- Two tote rails hang between the front and back rails of a robot stand. This plate carries their ends at one of those cross rails, from below.
- Datum: the middle of the cross rail's underside, with x along the rail and y toward the tote rails.
- Cross rail: 45 mm wide, with a slot for M8 nuts along y = 0.
- Tote rails: 45 mm wide, centred at x = ±173 mm, butting against the cross rail at y = 22.5. Their undersides are level with its own, and each has a slot for M8 nuts along its middle.
- Load: 60 N down from each tote rail.
- Free space below: 50 mm.
- Indoors, within reach of hands.
- 12,000 a year.

All the undersides are level, so one flat plate can reach them without a bend. It is laser cut from 5 mm 6061-T6 and powder coated.

Four 9 mm holes take M8 bolts into the slots. Two at x = ±90 on y = 0 hold the plate to the cross rail. Two at x = ±173, y = 45 hold the tote rails, 22.5 mm from their ends. One plate for both rails also keeps them at the right distance for the totes.

The outline follows the outer edges of what it holds: 391 × 90 mm, with 5 mm corners for the hands that pass it. Left sharp by the laser, its edges on both faces could cut those hands, so they are rounded by 0.3 mm all round before the plate is coated.

From a cross-rail bolt to the nearest load is 94 mm, so the moment is 60 × 0.094 = 5.6 N m. If only a strip 45 mm wide, less its 9 mm hole, carried it, the stress would be 5,600 / (36 × 5² / 6) = 37 MPa, far below this alloy's yield.

CAD program (FreeCAD, mm):

```python
"""Hanger plate: z = 0 is the face against the rails, and z points down."""

import FreeCAD as App
import Part
from FreeCAD import Vector

GRID = 45
PLATE = 5
EDGE_BREAK = 0.3
BIN_RAIL_X = 173
HANGER_HOLES = [(-2 * GRID, 0), (2 * GRID, 0), (-BIN_RAIL_X, GRID), (BIN_RAIL_X, GRID)]


def oblong(half, low, high):
    return [Vector(-half, low, 0), Vector(half, low, 0), Vector(half, high, 0), Vector(-half, high, 0)]


corners = oblong(BIN_RAIL_X + GRID / 2, -GRID / 2, 1.5 * GRID)
holes = HANGER_HOLES
thickness = PLATE

plan = Part.Face(Part.makePolygon(corners + corners[:1]))
part = plan.extrude(Vector(0, 0, thickness))
part = part.makeFillet(5, [e for e in part.Edges if abs(e.CenterOfMass.z - thickness / 2) < 0.01])

# The outline is rounded on both faces, for the hands that pass it
part = part.makeFillet(EDGE_BREAK, [e for e in part.Edges if abs(e.CenterOfMass.z - thickness / 2) > 0.01])

part = part.cut([Part.makeCylinder(4.5, thickness + 2, Vector(x, y, -1)) for x, y in holes])

result = part
Part.show(result)
```
